- A robot hand's finger slides along a slot in the hand's end cover. This part travels with the finger and keeps flour, fat and water out of the slot.
- Slot: 39 mm long with round ends, 6.2 mm wide.
- Finger carrier: a post 14 mm long and 5.9 mm wide, which comes up through the slot and ends 0.1 mm above the cover. It moves 25 mm, from one end of the slot to the other.
- The finger's foot is fixed on the post by two M3 screws, 7 mm apart along the slot. This part is held between them.
- The slot must be covered at every position.
- Under the slot, the carrier slides in food-grade grease in a closed room. Two ports, shut by screws, let this room be rinsed and greased again.
- It is rinsed and wiped daily, near food.
- 120 a year.

The simplest cover is a strip longer than the slot, clamped under the finger. There is no spring or bellows to trap food.

Its length follows from the travel. With the post at one end, the far end of the slot is 7 + 25 = 32 mm from the post's centre. I add 1.5 mm of overlap and do the same the other way: 2 × 33.5 = 67 mm. At 10 mm wide, it overlaps the slot by 1.9 mm on each side. The round ends follow those of the slot.

The post holds it 0.1 mm above the cover, so it glides without rubbing. That gap stops crumbs and most splashes, but it is no seal. Much flour is finer than 0.1 mm, and rinsing water and thin fat creep in, so the room under the slot must be rinsed and greased again from time to time.

Stainless 304, 1 mm thick, stands up to rinsing and stays flat over its free length. It is laser-cut with two 3.4 mm screw holes, then tumbled, because its ends project when the hand opens and a cloth passes over them.

CAD program (FreeCAD, mm):

```python
"""Slot shutter. Travels with its finger, and covers the slot under it over the whole stroke.

Drawn with the hand shut: the origin lies on the hand's axis, 14 mm beside the post's centre, and z = 0 is the face that lies on the post.
"""

import FreeCAD as App
import Part
from FreeCAD import Vector

RACK_BACK = 17
RACK_W = 6
POST_L = 14
POST_PITCH = 7
STROKE = 25
RACK_Y = RACK_BACK - RACK_W / 2
SHUTTER_L = POST_L + 2 * STROKE + 3
SHUTTER_W = 10
SHUTTER_T = 1
CLEARANCE = {2: 2.4, 2.5: 2.9, 3: 3.4, 4: 4.5, 5: 5.5, 6: 6.6, 8: 9}


def shutter_outline():
    r = SHUTTER_W / 2
    x = SHUTTER_L / 2 - r
    low, high = RACK_Y - r, RACK_Y + r
    edges = [
        Part.LineSegment(Vector(-x, low, 0), Vector(x, low, 0)).toShape(),
        Part.Arc(Vector(x, low, 0), Vector(x + r, RACK_Y, 0), Vector(x, high, 0)).toShape(),
        Part.LineSegment(Vector(x, high, 0), Vector(-x, high, 0)).toShape(),
        Part.Arc(Vector(-x, high, 0), Vector(-x - r, RACK_Y, 0), Vector(-x, low, 0)).toShape(),
    ]
    return Part.Face(Part.Wire(edges))


def post_holes(z):
    return [Vector(side * POST_PITCH / 2, RACK_Y, z) for side in (1, -1)]


piece = shutter_outline().extrude(Vector(0, 0, SHUTTER_T))
for point in post_holes(-1):
    piece = piece.cut(Part.makeCylinder(CLEARANCE[3] / 2, SHUTTER_T + 2, point))

result = piece
Part.show(result)
```
